- The lowest front member of a kitchen cabinet: it hides and stiffens the front edge of the cupboard floor.
- Heights are from the room's floor, depths from the cabinet's front face.
- Left and right: uprights, 22 mm thick, with inner edges 1100 mm apart.
- Behind: the cupboard floor, a pine board 20 mm thick and 598 mm deep, front edge at depth 22 mm, top at 135 mm. Pots slide out over the joint.
- Above: doors, lower edge at 137 mm.
- Below: an 80 mm high mop head must pass.
- The cupboard floor carries 500 N, spread.
- Yearly need: 300.

The rail's top must be level with the cupboard floor so that pots slide over it. Its underside may come down to 80 mm. I stop at 95 mm, which gives a 40 mm high rail and 15 mm of spare room for the mop.

It is planed pine, 1100 x 40 x 22 mm, set on edge because height is what stiffens it. Glued to the floor board it adds about 50% to the board's own stiffness, and the two sag about 1.7 mm under 500 N. The board alone would sag more than 2 mm.

Four dowels, 300 mm apart, join it to the board. Their holes are 30 mm up the rail, which is the middle of the board's edge, and 12 mm deep in its 22 mm thickness. Each end has two 8 mm dowels, 20 mm apart, so the rail cannot turn under the load behind it.

The part in CadQuery (millimetres):

```python
"""Bottom rail, lying on its back: x = 0 is the middle of its length, y runs up from its underside (95 mm above the room's floor), and its front face is on z = 0, with depth toward -z."""

import cadquery as cq

WIDTH = 1200
BOARD = 20  # thickness of the cupboard floor
FRAME = 22  # thickness of this rail and of the uprights
STILE_W = 50
BOTTOM_RAIL_H = 40
OPENING = WIDTH - 2 * STILE_W
DOWEL_D = 8
FACE_BORE = 12
EDGE_BORE = 20
BOTTOM_RAIL_DOWELS = [BOARD / 2, BOTTOM_RAIL_H - BOARD / 2]
BOTTOM_DOWELS = [300 * (k - 1.5) for k in range(4)]
HANDS = (-1, 1)

rail = cq.Workplane("XY").box(OPENING, BOTTOM_RAIL_H, FRAME, centered=(True, False, False))
rail = rail.translate((0, 0, -FRAME))

rail = rail.cut(
    cq.Workplane("XY", origin=(0, 0, -FRAME))
    .pushPoints([(x, BOTTOM_RAIL_H - BOARD / 2) for x in BOTTOM_DOWELS])
    .circle(DOWEL_D / 2)
    .extrude(FACE_BORE)
)

for s in HANDS:
    rail = rail.cut(
        cq.Workplane("YZ", origin=(s * OPENING / 2, 0, -FRAME / 2))
        .pushPoints([(v, 0) for v in BOTTOM_RAIL_DOWELS])
        .circle(DOWEL_D / 2)
        .extrude(-s * EDGE_BORE)
    )

result = rail
```
